This part closes the gear case in the right wheel arm of a floor robot and carries the outer ends of its shafts. Datum: the arm's pivot, x rearward, y up, z outward from the case's inner face; mm.
- The case's rim is at z 13.8, its wall 1.8 thick. Its inside is a band round circles of radius 3 at (−7.4, 4.3) and (7.4, −4.3), 5 at the pivot, 13.5 at (37.9, 2.9) and 14.1 at (55.1, 2.0).
- Fixed 2 mm pins at (9.8, 2.1), (22.0, 2.9) and (37.9, 2.9) end at z 14.8. The gears on them end at z 13, 13.35 and 13, and need 0.15 of play.
- The motor's pinion turns on the pivot. It is 7.8 mm across its tips and ends at z 13.
- The axle's 3 mm tail at (55.1, 2.0) ends at z 14.6; its gear ends at z 11.9. At stall it bears with about 20 N.
- Screw bosses, for 2.6 × 8 mm thread-forming screws with 4.9 mm heads: (14.8, 14.4), (25.8, −11.7), (39.8, 19), (55.1, −14.6).
- The arm swings in a 6.25 chassis bore on the pivot, z 15.75 to 18.6.
- Grease must stay in. 100,000 a year.

Four shafts end in this lid, so it must hold their places under load. I mould it in PA6 with 30 % glass, as a plate 1.8 mm thick that follows the case's rim.

Each pin enters a blind 2.1 mm bore, chamfered so that it finds its hole. Round each bore a 4.4 mm pad stops 0.15 mm short of its gear. The axle's tail runs in a deeper boss, 7 mm across, bored 3.12 mm. About 1.5 mm of it bears at full diameter, so 20 N gives 20 / (3 × 1.5) = 4.4 MPa, and only at stall.

Outside, a 6 mm trunnion 2.7 mm long turns in the chassis. The screw heads sit in seats 0.5 mm deep. Ridges 1 mm high and 0.6 mm thick fit inside the case at both ends, to centre the lid and hold back grease. The front ridge passes 0.45 mm from the tips of the motor's pinion. At 1 mm thick it would pass only 0.05 mm from them, and the lid's play on its pins can use that up, so the teeth might rub. Behind the axle, where there is no screw, a lug laps the case from outside.

The model, in CadQuery:

```python
"""Right gear lid: the left one, mirrored. The model's z runs inward, against the brief's, so the lid lies at negative z."""

from math import acos, atan2, cos, degrees, hypot, radians, sin
import cadquery as cq

SIDES = (1, -1)  # to either side of the pivot


def step(point, length, angle):
    return point[0] + length * cos(radians(angle)), point[1] + length * sin(radians(angle))


TALL = 0.6  # degrees of draft on tall faces
LEAD_IN = 0.4  # chamfer on bores and spigots
CLEAR = 2.9
BOSS = 5.4
SPOT = 5.4
ARM_WALL = 1.8
ARM_DEPTH = 13.8
ARM_W = 15.6
TRAIN = [(0.5, 13, 27, 12), (0.5, 12, 37, 4), (0.6, 12, 41, 0), (0.8, 12, 31, -3)]  # module, pinion, wheel, slope of the stage
SHAFTS = [(0, 0)]
for _module, _small, _large, _slope in TRAIN:
    SHAFTS.append(step(SHAFTS[-1], _module * (_small + _large) / 2, _slope))
HUB_Z, GEAR_PLAY, PIN_D, PIN_Z = ((2.25, 13), (3.2, 13.35), (2.25, 13)), 0.15, 2, 0.8  # hubs of the three cluster gears
LID_SCREWS = [(14.8, 14.4), (25.8, -11.7), (39.8, 19), (SHAFTS[4][0], SHAFTS[4][1] - 16.6)]
MOTOR_A = 150
WHEEL_MOTOR_SCREWS = [step((0, 0), s * 8.5, MOTOR_A) for s in SIDES]
TRUNNION_D = 6
TRUNNION_L = 2.7


def hull(z, *circles):
    """The outline, at height z, of a band drawn round circles (x, y, r), listed anticlockwise."""
    pairs = list(zip(circles, circles[1:] + circles[:1]))
    out = [degrees(atan2(b[1] - a[1], b[0] - a[0]) - acos((a[2] - b[2]) / hypot(b[0] - a[0], b[1] - a[1]))) for a, b in pairs]
    band = cq.Workplane("XY", origin=(0, 0, z)).moveTo(*step(circles[0], circles[0][2], out[-1]))
    for k, (a, b) in enumerate(pairs):
        turn = (out[k] - out[k - 1]) % 360
        band = band.threePointArc(step(a, a[2], out[k - 1] + turn / 2), step(a, a[2], out[k])).lineTo(*step(b, b[2], out[k]))
    return band.close()


def arm_plan(z, by=0):
    """The room of the gear train, grown by a wall."""
    return hull(z, (*WHEEL_MOTOR_SCREWS[0], 3 + by), (0, 0, 5 + by), (*WHEEL_MOTOR_SCREWS[1], 3 + by), (*SHAFTS[4], 14.1 + by), (*SHAFTS[3], 13.5 + by))


THRUST_D = 4.4
AXLE_GEAR = (5.6, ARM_WALL + 0.4, 11)
AXLE_TAIL = (3, 14.6)
AXLE_GEAR_TOP = AXLE_GEAR[2] + 0.9


def make_left_gear_lid():
    plate = ARM_W - ARM_DEPTH
    web = (LID_SCREWS[3][1] + 1.3, SHAFTS[4][1])
    lid = (
        arm_plan(ARM_DEPTH, 1.7).extrude(plate)
        .pushPoints(LID_SCREWS).circle(BOSS / 2).extrude(plate)
        .moveTo(LID_SCREWS[3][0], sum(web) / 2).rect(7.4, web[1] - web[0]).extrude(plate)
    )

    # spigots at both ends, thin enough to clear the motor's pinion
    gap = (6, SHAFTS[4][0] + 4)
    spigots = (
        arm_plan(ARM_DEPTH, -0.05).extrude(-1)
        .cut(arm_plan(ARM_DEPTH, -0.65).extrude(-1))
        .cut(cq.Workplane("XY", origin=(sum(gap) / 2, 0, ARM_DEPTH)).rect(gap[1] - gap[0], 60).extrude(-1))
    )
    lid = lid.union(spigots)

    for shaft, (_, top) in zip(SHAFTS[1:4], HUB_Z):
        lid = lid.moveTo(*shaft).circle(THRUST_D / 2).extrude(top + GEAR_PLAY - ARM_DEPTH)
    lid = lid.moveTo(*SHAFTS[4]).circle(7 / 2).extrude(AXLE_GEAR_TOP + 0.3 - ARM_DEPTH)

    # lug that laps the case
    rear = step(SHAFTS[4], 16.2, 0)
    lug = cq.Workplane("XY", origin=(*rear, ARM_DEPTH)).rect(4.4, 4).extrude(plate).edges("|Z").fillet(0.5)
    tongue = cq.Workplane("XY", origin=(rear[0] + 1, rear[1], ARM_DEPTH)).rect(2, 3.6).extrude(9.8 - ARM_DEPTH, taper=TALL)
    lid = lid.union(lug).union(tongue)

    # trunnion and its screw hole
    trunnion = (
        cq.Workplane("XY", origin=(0, 0, ARM_DEPTH)).circle(TRUNNION_D / 2).extrude(plate + TRUNNION_L)
        .faces(">Z").edges().chamfer(LEAD_IN)
    )
    lid = lid.union(trunnion).cut(cq.Workplane("XY", origin=(0, 0, ARM_W)).circle(2.8 / 2).extrude(4))

    # bores for the pins and the axle
    pin_bore, axle_bore = PIN_D + 0.1, AXLE_TAIL[0] + 0.12
    below = cq.Workplane("XY", origin=(0, 0, 10))
    lid = lid.cut(below.pushPoints(SHAFTS[1:4]).circle(pin_bore / 2).extrude(PIN_Z + 14.05 - 10))
    lid = lid.cut(below.pushPoints(SHAFTS[4:]).circle(axle_bore / 2).extrude(AXLE_TAIL[1] + 0.2 - 10))
    for bore, size in ((pin_bore, LEAD_IN), (axle_bore, 0.6)):
        lid = (
            lid.edges("%CIRCLE")
            .filter(lambda e: abs(e.radius() - bore / 2) < 1e-3 and e.Center().z < ARM_DEPTH)
            .chamfer(size)
        )

    # lid screws
    return (
        lid.copyWorkplane(cq.Workplane("XY", origin=(0, 0, ARM_W)))
        .pushPoints(LID_SCREWS).cboreHole(CLEAR, SPOT + 0.2, 0.5)
    )


result = make_left_gear_lid().mirror("XY")
```
